Make the shaft of a 3000 r/min servo motor, which carries 21.5 N m at peak, with 980 N across its end and 490 N along it. Distances are from the mounting face. The driven part needs 24 h6 over 50 mm, ending 55 ahead. A 30 mm rubber lip seal runs between 3 ahead and 4 behind. Ball bearings of bore 30 and 20 lie at 9 to 25 and 88 to 102 behind; the first takes the thrust both ways and is fitted from the front. A laminated core of bore 34, with a tab 3.9 wide and 1.3 high, and its two end rings fill 29 to 83 and go on from the rear. An encoder hub, bore 6 H7, sits against a shoulder at 105, with its bore 13.5 deep, an M3 screw into the shaft's end and a 2.5 pin at 108 in line with the core's tab. 20,000 a year.

The parts slide on from both ends, so the diameters fall away from a 39 mm collar between front bearing and core. That collar and a circlip groove at 7.4 to 9 mm hold the front bearing against thrust both ways.

C45 is turned from bar and can be hardened locally where the seal's lip rubs. The fits are ground between centres, with undercuts at the ground shoulders. The seal's land is 29.98 mm and the journal behind it 30.01, so the bearing passes over the land freely and tightens only on its seat.

The weakest section in bending is the 23.4 mm undercut 5 mm ahead of the face: 980 N x 50 mm / 1,258 mm³ = 39 MPa, plus 8.5 MPa of shear at peak torque. C45 bears that easily.

The core's seat is 34.08 mm over a knurl. Its keyway, 4 wide and 1.5 deep, is open at the rear for the tabs. The pin hole in the 6 mm stub lies in line with it and so clocks the encoder.

The model, in CadQuery:

```python
"""Shaft. Origin: in the plane of the mounting face."""

import math
import cadquery as cq

CLOSE_FIT = 0.01  # play of the stub in the encoder hub's bore, on the diameter
LEAD_IN = 0.5
BREAK = 0.3
PITCH = {3: 0.5, 4: 0.7, 5: 0.8}
POINT_ANGLE = 140  # of the drills
RUN_OUT = 2.5  # pitches of drilled hole under a thread
SEAL_ID = 30
FRONT_BORE = 30
FRONT_W = 16
REAR_BORE = 20
REAR_W = 14
FRONT_BEARING_DEPTH = 9
REAR_BEARING_DEPTH = 88
JOURNAL_TIGHT = 0.01  # k5
CLIP_GROOVE = 28.6
CLIP_SLOT = 1.6
STACK_DEPTH = 31
CORE_SHEET, CORE_SHEETS = 0.5, 100
CORE_L = CORE_SHEETS * CORE_SHEET
CORE_BORE = 34
CORE_TIGHT = 0.08  # over the knurl
KEY_W = 4
KEY_DEEP = 1.5
BALANCE_T = 2
SHAFT_D = 24
SHAFT_OUT = 55
SHAFT_USABLE = 50
SHAFT_CHAMFER = 1
CENTRE_D, CENTRE_MOUTH, CENTRE_DEEP = 2, 4.25, 5  # DIN 332 A 2
LAND_PLAY = 0.02  # the front bearing passes over the seal's land
COLLAR_D = 39
REAR_COLLAR_D = 26
TAIL_D, TAIL_DEPTH = 16, 105
STUB_D, STUB_DEPTH = 6, 118
DOWEL_D = 2.5
DOWEL_TIGHT = 0.02
DRIVE_PIN_DEPTH = 108  # in line with the keyway, so that it clocks the encoder to the magnets
UNDERCUT_W, UNDERCUT_DEEP = 2, 0.3  # for the grinding wheel


def tan(degrees):
    return math.tan(math.radians(degrees))


def turned(points):
    """A half section, from corners (r, z), revolved about z."""
    return cq.Workplane("XZ").polyline(points).close().revolve(360, (0, 0, 0), (0, 1, 0))


def tapped_hole(size, depth, z):
    """Corners (r, z) of a tapped hole up from the level z, with its countersunk mouth and the drilled hole under it."""
    r, core = size / 2, (size - PITCH[size]) / 2
    mouth = CENTRE_MOUTH / 2
    drilled = depth + RUN_OUT * PITCH[size]
    return [
        (mouth, z),
        (r, z + (mouth - r) / tan(30)),
        (r, z + depth),
        (core, z + depth),
        (core, z + drilled),
        (0, z + drilled + core / tan(POINT_ANGLE / 2)),
    ]


SHOULDER = SHAFT_OUT - SHAFT_USABLE
CLIP_FROM = CLIP_SLOT - FRONT_BEARING_DEPTH
COLLAR_FROM = -FRONT_BEARING_DEPTH - FRONT_W
COLLAR_TO = BALANCE_T - STACK_DEPTH
SEAT_TO = -STACK_DEPTH - CORE_L - BALANCE_T - 1
JOURNAL_TO = -REAR_BEARING_DEPTH - REAR_W
SHAFT_STEPS = {
    "end": (SHAFT_D, SHAFT_OUT, SHOULDER),
    "land": (SEAL_ID - LAND_PLAY, SHOULDER, -FRONT_BEARING_DEPTH),
    "front journal": (FRONT_BORE + JOURNAL_TIGHT, -FRONT_BEARING_DEPTH, COLLAR_FROM),
    "collar": (COLLAR_D, COLLAR_FROM, COLLAR_TO),
    "core seat": (CORE_BORE + CORE_TIGHT, COLLAR_TO, SEAT_TO),
    "rear collar": (REAR_COLLAR_D, SEAT_TO, -REAR_BEARING_DEPTH),
    "rear journal": (REAR_BORE + JOURNAL_TIGHT, -REAR_BEARING_DEPTH, JOURNAL_TO),
    "tail": (TAIL_D, JOURNAL_TO, -TAIL_DEPTH),
    "stub": (STUB_D - CLOSE_FIT, -TAIL_DEPTH, -STUB_DEPTH),
}
SHAFT_CHAMFERS = {"end": SHAFT_CHAMFER, "land": SHAFT_CHAMFER, "core seat": SHAFT_CHAMFER, "rear collar": BREAK, "rear journal": LEAD_IN, "tail": LEAD_IN, "stub": BREAK}
SHAFT_GROOVES = [
    (CLIP_GROOVE, CLIP_FROM, CLIP_SLOT),
    (SHAFT_D - 2 * UNDERCUT_DEEP, SHOULDER + UNDERCUT_W, UNDERCUT_W),
    (FRONT_BORE - 2 * UNDERCUT_DEEP, COLLAR_FROM + UNDERCUT_W, UNDERCUT_W),
    (REAR_BORE - 2 * UNDERCUT_DEEP, -REAR_BEARING_DEPTH, UNDERCUT_W),
    (STUB_D - 2 * UNDERCUT_DEEP, -TAIL_DEPTH, UNDERCUT_W / 2),
]
HUB_THREAD = 5.5
KEY_FROM = -STACK_DEPTH - 0.2  # the centre of the keyway's round end
KEY_FLOOR = CORE_BORE / 2 - KEY_DEEP


def shaft_outline():
    """Corners (r, z) from the shaft's end to its stub; each step is chamfered toward its own end of the shaft."""
    corners = []
    for name, (diameter, front, rear) in SHAFT_STEPS.items():
        r, c = diameter / 2, SHAFT_CHAMFERS.get(name, 0)
        corners += [(r - c, front), (r, front - c), (r, rear)] if rear >= COLLAR_TO else [(r, front), (r, rear + c), (r - c, rear)]
    return [p for k, p in enumerate(corners) if p != corners[k - 1]]


cone = (CENTRE_MOUTH - CENTRE_D) / 2 / tan(30)
bottom = SHAFT_OUT - CENTRE_DEEP
centre_hole = [
    (0, bottom),
    (CENTRE_D / 2, bottom + CENTRE_D / 2 / tan(POINT_ANGLE / 2)),
    (CENTRE_D / 2, SHAFT_OUT - cone),
    (CENTRE_MOUTH / 2, SHAFT_OUT),
]
shaft = turned(centre_hole + shaft_outline() + tapped_hole(3, HUB_THREAD, -STUB_DEPTH))

for root, front, width in SHAFT_GROOVES:
    shaft = shaft.cut(turned([(root / 2, front), (COLLAR_D, front), (COLLAR_D, front - width), (root / 2, front - width)]))

keyway = (
    cq.Workplane("XZ", origin=(0, KEY_FLOOR, (KEY_FROM + SEAT_TO) / 2))
    .slot2D(KEY_FROM - SEAT_TO + KEY_W, KEY_W, 90)
    .extrude(-2 * KEY_DEEP)
)
drive_pin_hole = (
    cq.Workplane("XZ", origin=(0, 0, -DRIVE_PIN_DEPTH))
    .circle((DOWEL_D - DOWEL_TIGHT) / 2)
    .extrude(TAIL_D / 2, both=True)
)

result = shaft.cut(keyway).cut(drive_pin_hole)
```
